Each track runs round a pair of steel box rails. The inner rail belongs to the hull; the outer one is carried mainly by this part, four times a side.

Take as datum the point midway between the rails, at the height of the idler's axis. The rails' facing sides are 100 mm apart, and they are flat from 42 mm below the datum to 28 mm above it. At the foremost of the four, a coil spring of 76 mm outside diameter passes lengthwise through the same space, with its axis 45 mm above the datum, and must never touch. The track's guide horns pass as little as 131 mm below the datum and carry mud and stones with them, so stay as high as you can.

The outer rail is pushed up with 2.1 kN, acting 59 mm outboard of the datum. Yearly need: 480.

The tie is a short cantilever from the inner rail, loaded upwards at its far end. An upright plate is stiff in that direction and gives mud no shelf to lie on. It is laser-cut from 10 mm S235 and welded to both rails.

It fills the flats of the rails exactly, 100 × 70 mm, so the welds stay off the rounded corners. At the inner weld the load has a lever of 109 mm: 2.1 kN × 109 mm = 229 N m on 10 × 70² / 6 = 8,170 mm³, or 28 MPa.

The spring needs a notch in the top edge. Its radius of 44 mm about the spring's axis leaves 6 mm all round. That cuts the plate to 43 mm high in the middle, where 2.1 kN × 59 mm on 3,080 mm³ gives 40 MPa. A little further inboard it peaks at about 45 MPa, still far below yield.

The part in FreeCAD (millimetres):

```python
"""Rail tie. Carries the outer rail from the inner one, high above the guide horns; about the idler's axis, notched for the recoil spring."""

import FreeCAD as App
import Part
from FreeCAD import Vector

AXLE_Z = 200  # sprockets and idlers above the floor
BOX_HALF = 103
MOUNT_GAP = 4  # between the drive's gearbox and the sole plate under it
TUBE_R = 5
THICK = 10
RAIL_W = 40
RAIL_H = 80
RAIL_OFFSET = 70
CROSS_H = 60
SOLE_Z = AXLE_Z - BOX_HALF - MOUNT_GAP
RAIL_Z = SOLE_Z + CROSS_H
RAIL_TOP = RAIL_Z + RAIL_H
RAIL_GAP = 2 * RAIL_OFFSET - RAIL_W
JACK_UP = 45
TIE_NOTCH_R = 44
RAIL_FLAT = (RAIL_Z + TUBE_R - AXLE_Z, RAIL_TOP - TUBE_R - AXLE_Z)  # the flat of a rail's side

tie = Part.makeBox(RAIL_GAP, RAIL_FLAT[1] - RAIL_FLAT[0], THICK, Vector(-RAIL_GAP / 2, RAIL_FLAT[0], 0))
notch = Part.makeCylinder(TIE_NOTCH_R, THICK + 2, Vector(0, JACK_UP, -1))
tie = tie.cut(notch)

result = tie
Part.show(result)
```
